- Takes hot R-134a gas from the compressor to the condenser of a refrigerated bath.
- Datum: mouth of the compressor's discharge stub. X is forward, Y towards the nearer side panel, Z up.
- Stub: opens towards +Y, 8.1 mm bore, 12 mm deep.
- Condenser tube: mouth at X 200, Y 100, Z 95.4, also opening towards +Y, 8.1 mm bore.
- Motion: the compressor shakes and rocks on rubber mounts, most at start and stop. The condenser is fixed to the base.
- Room: the compressor's shell reaches X 30 and the fan begins at X 84. The side panel is at Y 143, and the shelf's lower edge at Z 108.
- Pressure 18 bar at worst. The joints must stay tight for the life of the machine.
- Refrigerant and ester oil inside.
- Yearly need: 2,000.

A short pipe between a rocking compressor and a fixed condenser would put the movement into its end joints. This line therefore takes a detour. It is about 590 mm long, although the two mouths are only 243 mm apart.

- **Route:** it leaves the stub, turns back through an 85 mm run, rises 95 mm and crosses 149 mm to the side before going forward. These long legs bend and twist a little as the compressor moves.
- **Clearance:** the rising leg stands at X 65, 31 mm from the compressor's shell and 15 mm from the fan.
- **Tube:** soft copper, 8 × 0.8 mm, bent on a CNC bender. It enters both 8.1 mm bores with 0.05 mm all round, for brazing.
- **Strength:** 18 bar gives 1.8 × 6.4 / (2 × 0.8) = 7 MPa in the wall.
- **Bends:** six, all at 16 mm radius, twice the diameter. The last leaves 16 mm of straight tube, 8 mm of it inside the condenser tube.

CAD program (build123d, mm):

```python
"""Discharge line."""

from build123d import *

Y = Vector(0, 1, 0)
T, HEAVY = 1.2, 1.5  # sheet gauges
DECK_Z = 492
FOOT_H = 13
FLOOR_Z = FOOT_H + HEAVY
TANK_H = 200
TANK_T = 1
SPACER_H = 2
LINER_T = 16
FOAM_T = 17
TANK_Z = DECK_Z - T - SPACER_H
LINER_Z = TANK_Z - TANK_H - TANK_T - LINER_T
SHELF_Z = LINER_Z - FOAM_T
LINE = (8, 0.8, 16)
SOCKET = 8
TUBE_PITCH = 36
LEVELS = 6
CORE_X = 173
TUBE_END_Y = 150
LINE_Y = 174
CORE_H = SHELF_Z - HEAVY - FLOOR_Z
CORE_Z = FLOOR_Z + CORE_H / 2
LEVEL_Z = [CORE_Z + (k - (LEVELS - 1) / 2) * TUBE_PITCH for k in range(LEVELS)]
ROW_X = (CORE_X - TUBE_PITCH / 2, CORE_X + TUBE_PITCH / 2)
MOUNT_H = 14
COMPRESSOR_AT = Vector(-90, -45, FLOOR_Z + MOUNT_H)
DISCHARGE_AT = COMPRESSOR_AT + (45, 95, 100)


def route(points, radius):
    with BuildLine() as line:
        FilletPolyline(*points, radius=radius)
    return line.wire()


def pipe(path, d, wall=None):
    with BuildPart() as p:
        with BuildSketch(Plane(path @ 0, z_dir=path % 0)):
            Circle(d / 2)
            if wall:
                Circle(d / 2 - wall, mode=Mode.SUBTRACT)
        sweep(path=path)
    return p.part


LOOP_X = 20
DISCHARGE_LOOP = (110, 25)
DISCHARGE_PATH = [Vector(q) - DISCHARGE_AT for q in (
    DISCHARGE_AT - Y * SOCKET, (DISCHARGE_AT.X, DISCHARGE_LOOP[0], DISCHARGE_AT.Z), *[(LOOP_X, y, DISCHARGE_AT.Z) for y in DISCHARGE_LOOP],
    (LOOP_X, DISCHARGE_LOOP[1], LEVEL_Z[-1]), (LOOP_X, LINE_Y, LEVEL_Z[-1]),
    (ROW_X[0], LINE_Y, LEVEL_Z[-1]), (ROW_X[0], TUBE_END_Y - SOCKET, LEVEL_Z[-1]))]
points = DISCHARGE_PATH
stock = LINE

result = pipe(route(points, stock[2]), *stock[:2])
```
